- Job: one of four like stops that keep a battery in place on a robot's floor plate, one at the middle of each end and one on each side.
- Battery: 176 × 360 × 71 mm, 9 kg, with 1 mm of play at each stop.
- Datum: the stop's face toward the battery, at its middle, on the plate.
- Plate: two M4 threads, 15 mm outward from the datum and 32 mm to either side.
- At the front end a plug sticks out of the battery from 27 mm above the plate.
- At the sides, a 19 mm post stands 75 mm along and 23 mm outward, and another 56 mm the other way and 39 mm outward.
- The front stop comes off by hand at each battery change.
- Load: 90 N from the battery, at the stop's top edge.
- Dry indoor air. 200 a year.

The battery only needs a low fence, so a plain angle does: 1.9 mm mild steel, laser-cut, bent once and zinc plated. One shape serves all four places.

- The leg is 24 mm high, which stays 3 mm below the plug at the front.
- The foot turns outward, so the screws are reachable beside the battery. It is 24 mm deep, and its outer edge stays 5 mm from the nearer side post.
- At 120 mm long, it ends about 5 mm short of the corner post.
- 90 N at the top edge, 22 mm above the foot, bends the fold with 1,980 N mm. Over 120 × 1.9² / 6 = 72 mm³ that is 27 MPa, far below yield.
- The two 4.5 mm holes take ordinary M4 screws at three places and thumb screws at the front.

The part in OpenSCAD (millimetres):

```openscad
// Battery angle.

$fn = 96;
eps = 0.01;

CLEAR_4 = 4.5;
SHEET = 1.9;  // bent brackets

function pair(x, y) = [[-x, y], [x, y]];

ANGLE_L = 120;
ANGLE_LEG = 24;
ANGLE_SCREWS = pair(32, 15);

module holes(d, z0, z1, at = [[0, 0]]) {
    for (p = at)
        translate([p[0], p[1], min(z0, z1) - eps])
            cylinder(d = d, h = abs(z1 - z0) + 2 * eps);
}

function arc(c, r, from, to) = [
    for (i = [0 : $fn / 4])
        let (a = from + (to - from) * i / ($fn / 4))
        c + r * [cos(a), sin(a)]
];

// A bent angle along x: its foot lies on z = 0 toward +y, its leg stands at y = 0.
module angle(wide, foot, leg, t) {
    bend = [2 * t, 2 * t];
    rotate([90, 0, 90])
        linear_extrude(wide, center = true)
            polygon(concat(
                arc(bend, 2 * t, 180, 270),
                [[foot, 0], [foot, t]],
                arc(bend, t, 270, 180),
                [[t, leg], [0, leg]]
            ));
}

difference() {
    angle(ANGLE_L, ANGLE_LEG, ANGLE_LEG, SHEET);
    holes(CLEAR_4, 0, SHEET, ANGLE_SCREWS);
}
```
